- Joins a 200 W servo motor to a strain wave gear in a robot's elbow, and keeps the gear's grease out of the motor.
- Datum: rear face of the gear's fixed ring, Ø85, which lies in an Ø85 bore. The bore continues 17 mm past the datum.
- The ring has twelve M4 screw holes on a 75 circle, 15° off the motor's sides; at least eight must be used.
- Wave generator: its Ø25 hub stands 5.2 past the datum. The Ø63 cup ends at the datum and must turn freely.
- Motor: 60 mm square flange, spigot Ø50 × 3, four M4 on a 70 circle at its corners. The shaft is 30 long, Ø14 for the first 15, and then steps down; the hub rests on that step.
- Seal: 14 × 22 × 4, on the motor's shaft. The adapter itself is bedded on liquid sealant.
- Grease arrives through the bore's wall, 6 past the datum.
- 300 a year; peak motor torque 1.8 N m.

The motor sets the length. Its step lies 15 mm from its flange and must meet a hub that stands 5.2 past the datum, so the adapter is 20.2 long.

Light load and a round shape suit turned 6061-T6. The Ø85 rim and the motor's Ø50 recess are cut in one chucking, which keeps the motor in line with the gear.

Inside, a Ø66 recess, 2 deep, clears the cup. A Ø32 room follows for the hub, and then the seal's seat, with a narrower lip in front of it.

Eight of the twelve ring screws lie outside the motor's square flange, so they can be reached with the motor in place. Their heads are sunk. The motor's own M4 threads sit between them, at the corners.

A groove in the rim at 6 mm collects the grease from the inlet, wherever it enters, and a 4 mm cross hole leads it to the hub. Sealant on the face toward the ring, and on the rim between groove and motor, stops grease that would creep out by the screw holes and the rim's 0.03 play; the groove itself stays free of it.

The part in build123d (millimetres):

```python
"""Motor adapter."""

import math
from collections import namedtuple
from build123d import *

LEAD_IN = 0.5
EDGE_BREAK = 0.4
SLIP = 0.03
SEAL_RAMP = 2
SEAL_RAMP_ANGLE = 30
PITCH = {3: 0.5, 4: 0.7, 5: 0.8, 6: 1, 8: 1.25, 10: 1.5, 12: 1.75, 14: 2}
CLEAR = {3: 3.4, 4: 4.5, 5: 5.5, 6: 6.6, 8: 9, 10: 11, 12: 13, 14: 15.5, 16: 18}
PLUG_D, SMALL_PLUG_D = 12, 8
GREASE_PLUG = {PLUG_D: (1.5, 10), SMALL_PLUG_D: (1, 8)}  # DIN 906: pitch, length
StrainWave = namedtuple("StrainWave", "d width circle screw teeth_d cup boss boss_t bore boss_circle hub hub_top shaft")
WAVE_25 = StrainWave(85, 10, 75, 4, 63.5, 21.8, 40, 5.3, 20, 30, 25, 15.2, 11)
CUP_ROOM_D = 66
Servo = namedtuple("Servo", "frame flange_t spigot spigot_h circle screw stator brake encoder cap rotor_d journal shaft shoulder tip")
SMALL_MOTOR = Servo(60, 7, 50, 3, 70, 4, 62, 94, 114, (40, 44, 0), 30, 14, 11, 15, 30)
MOTOR_SEAL = (14, 22, 4)
TRACK_RAMP = 0.8
J4_INLET = (-6, 0)
ROLL_SPLINE_X = -22
ADAPTER_T = 20.2
X, Y, Z = Vector(1, 0, 0), Vector(0, 1, 0), Vector(0, 0, 1)
WAYS = {"X": X, "Y": Y, "Z": Z}
CENTRE = [(0, 0)]
CUT = Mode.SUBTRACT


def polar(r, angle, about=(0, 0)):
    return about[0] + r * math.cos(math.radians(angle)), about[1] + r * math.sin(math.radians(angle))


def ring(d, count, start=0.0, about=(0, 0)):
    return [polar(d / 2, start + 360 * k / count, about) for k in range(count)]


def grid(size, about=(0, 0)):
    return [(about[0] + i * size[0] / 2, about[1] + j * size[1] / 2) for i, j in ((-1, -1), (1, -1), (1, 1), (-1, 1))]


def spot(axis, at, level):
    """The point at this level along the axis; at gives its other two coordinates."""
    point = list(at)
    point.insert("XYZ".index(axis), level)
    return Vector(*point)


def across(axis, level):
    return {"X": Plane.YZ.offset(level), "Y": Plane.XZ.offset(-level), "Z": Plane.XY.offset(level)}[axis]


def rod(axis, d, start, end, at=CENTRE, mode=Mode.ADD, draft=0.0):
    """Round bosses or holes along an axis; with draft they narrow toward their end."""
    length, up = abs(end - start), (Align.CENTER, Align.CENTER, Align.MIN)
    with Locations(*[Plane(spot(axis, p, start), z_dir=WAYS[axis] * (end - start)) for p in at]):
        if draft:
            Cone(d / 2, d / 2 - length * math.tan(math.radians(draft)), length, align=up, mode=mode)
        else:
            Cylinder(d / 2, length, align=up, mode=mode)


def pad(axis, start, end, sketch, mode=Mode.ADD, draft=0.0):
    """Extrudes a sketch along an axis, from one level to another."""
    way = WAYS[axis] * math.copysign(1, end - start)
    faces = [face if face.normal_at().dot(way) > 0 else -face for face in (across(axis, start) * sketch).faces()]
    return extrude(faces, amount=abs(end - start), dir=way, taper=draft, mode=mode)


def rounded(size, r, at=CENTRE):
    with BuildSketch() as sketch:
        with Locations(*at):
            RectangleRounded(*size, r)
    return sketch.sketch


def outline(points, r=0):
    with BuildSketch() as sketch:
        Polygon(*points, align=None)
        if r:
            fillet(sketch.vertices(), r)
    return sketch.sketch


Feature = namedtuple("Feature", "name kind axis size top floor at through sunk", defaults=(CENTRE, False, 0))


def machine(features):
    for f in features:
        down = math.copysign(1, f.floor - f.top)
        if f.kind == "pocket":
            a, b, r = f.size
            pad(f.axis, f.top, f.floor, rounded((a, b), min(r, min(a, b) / 2 - 0.001), f.at), CUT)
        elif f.kind == "port":
            pitch, length = GREASE_PLUG[f.size]
            rod(f.axis, f.size, f.top, f.top + down * (length + 4), f.at, CUT)
            rod(f.axis, f.size - pitch, f.top, f.floor, f.at, CUT)
        else:
            rod(f.axis, f.size, f.top, f.floor, f.at, CUT)
        if f.kind == "tap" and not f.through:
            rod(f.axis, tap_drill(f.size), f.floor, f.floor + down * 2 * PITCH[f.size], f.at, CUT)
        if f.kind == "seat":
            rod(f.axis, f.size + 2 * LEAD_IN, f.top, f.top + down * 2 * LEAD_IN, f.at, CUT, draft=45)
        if f.kind == "sealed seat":
            mouth = f.size + 2 * SEAL_RAMP * math.tan(math.radians(SEAL_RAMP_ANGLE))
            rod(f.axis, mouth, f.top, f.top + down * 2 * SEAL_RAMP, f.at, CUT, draft=SEAL_RAMP_ANGLE)
        for level, inward in ((f.top, down), (f.floor, -down))[:f.sunk]:
            rod(f.axis, f.size + 2 * EDGE_BREAK, level, level + inward * 2 * EDGE_BREAK, f.at, CUT, draft=45)


def tap_drill(d):
    return round(d - PITCH[d] + 0.01, 1)


Turned = namedtuple("Turned", "outside bore grooves", defaults=((), ()))
Track = namedtuple("Track", "d length")  # a step that a lip seal runs on, and climbs by a ramp


def stepped(steps, side):
    """Radius and height along the outside (side 1) or the bore (-1), with a lead-in on each edge that stands out."""
    points, z = [], 0
    for k, (d, length) in enumerate(steps):
        for j, level, way in ((k - 1, z, 1), (k + 1, z + length, -1)):
            rise = side * (d - steps[j][0]) / 2 if 0 <= j < len(steps) else math.inf
            lead = 0 if not d or rise < 0.9 or length < 1.4 else LEAD_IN if min(rise, length) >= 2.5 else 0.3
            run = drop = lead
            if isinstance(steps[k], Track):
                drop = TRACK_RAMP + (d - round(d)) / 2
                run = drop / math.tan(math.radians(SEAL_RAMP_ANGLE))
            corner = [(d / 2 - side * drop, level), (d / 2, level + way * run)] if lead else [(d / 2, level)]
            points += corner[::way]
        z += length
    return points


def turn(shape):
    length = sum(step[1] for step in shape.outside)
    for steps, side, mode in ((shape.outside, 1, Mode.ADD), (shape.bore, -1, CUT)):
        run = []
        for point in [(0, 0), *stepped(steps, side), (0, length)]:
            run.append(point)
            if point[0] == 0:
                if len(run) > 2:
                    revolve(Plane.XZ * outline(run), Axis.Z, mode=mode)
                run = [point]
    for d, z, width in shape.grooves:
        revolve(Plane.XZ * outline(grid((10, width), (d / 2 + 5, z))), Axis.Z, mode=CUT)


ROLL_SPLINE_SCREWS = [polar(WAVE_25.circle / 2, 90 * k + side * 15) for k in range(4) for side in (-1, 1)]  # the eight that the motor leaves free
ADAPTER_GRIP, ADAPTER_GALLERY = 11, J4_INLET[0] - ROLL_SPLINE_X - WAVE_25.width  # a groove takes the grease from the inlet to the cross hole
MOTOR_ADAPTER = Turned([(WAVE_25.d - SLIP, ADAPTER_T)], [(CUP_ROOM_D, 2), (32, ADAPTER_T - 8 - MOTOR_SEAL[2]), (18, 2), MOTOR_SEAL[1:], (SMALL_MOTOR.spigot, 4)],
                       [(WAVE_25.d - 3, ADAPTER_GALLERY, 3.15)])
ADAPTER_GREASE = Feature("cross hole for the grease", "drill", "Y", 4, WAVE_25.d / 2, 15, [(0, ADAPTER_GALLERY)], True)
MOTOR_ADAPTER_FEATURES = [
    Feature("counterbores", "bore", "Z", 8, ADAPTER_T, ADAPTER_GRIP, ROLL_SPLINE_SCREWS),
    Feature("circular spline screws", "drill", "Z", CLEAR[4], ADAPTER_GRIP, 0, ROLL_SPLINE_SCREWS, True),
    Feature("motor screws", "tap", "Z", 4, ADAPTER_T, ADAPTER_T - 11, ring(SMALL_MOTOR.circle, 4, 45)),
]
shape = MOTOR_ADAPTER
features = [*MOTOR_ADAPTER_FEATURES, ADAPTER_GREASE]

with BuildPart() as piece:
    turn(shape)
    machine(features)

result = piece.part
```
